An arm sticks out from a robot's riser, tows the cable chain and carries the torch cleaning station. This is its main member.

Measure out from the riser's face. The member starts on a mounting pad at 10 and ends at 280, on a plate that holds the chain. At 245 a 40 mm square post stands on top of it for the cleaner. Its axis is 545 above the floor.

The chain's lines pass through that plate just below and to one side: keep everything above 512 from the floor, and within 37 of the axis on that side.

The chain's end weighs 250 N at 350 out and adds a moment of 125 N m. The cleaner weighs 130 N, at 380. The torch has to find the cleaner every time, so stiffness matters. All joints are permanent. 120 a year.

At the pad the loads add up to 250 x 0.34 + 125 + 130 x 0.37 = 258 N m. Torsion comes too whenever the cleaner is knocked, so a closed section suits better than a channel.

I choose 60 x 60 x 4 square tube. It bends to 258,000 / 14,500 = 18 MPa, so it is stiff rather than merely strong. It is also the size that fits: its underside lies at 515, 3 above the lines, and its side is 30 from the axis where 37 are free. Its top is flat for 44 mm between the corners, enough to stand the 40 mm post on.

S235 hollow section is sawn square at both ends to 270 long, and needs nothing else. Pad, plate and post are welded to it.

CAD program (FreeCAD, mm):

```python
"""Tow tube. Its axis is x, z is up. x = 0 is the end at the chain's plate, 280 out from the riser's face, and x runs back to the pad. TOW_END is that same end, measured from the riser's middle."""

import FreeCAD as App
import Part
from FreeCAD import Vector


RISER_TUBE = (300, 10)
TOW_PAD = (120, 10)
TOW_TUBE = (60, 4)
TOW_END = -430
TOW_LENGTH = -RISER_TUBE[0] / 2 - TOW_PAD[1] - TOW_END


def rounded_bar(length, w, h, r):
    """A bar along x, centred on the axis, with its long edges rounded."""
    bar = Part.makeBox(length, w, h, Vector(0, -w / 2, -h / 2))
    return bar.makeFillet(r, [e for e in bar.Edges if e.BoundBox.XLength > length / 2])


def tube_section(length, w, h, wall):
    """A cold-formed hollow section, with corners of twice the wall."""
    outer = rounded_bar(length, w, h, 2 * wall)
    inner = rounded_bar(length, w - 2 * wall, h - 2 * wall, wall)
    return outer.cut(inner)


tube = tube_section(TOW_LENGTH, TOW_TUBE[0], *TOW_TUBE)

result = tube
Part.show(result)
```
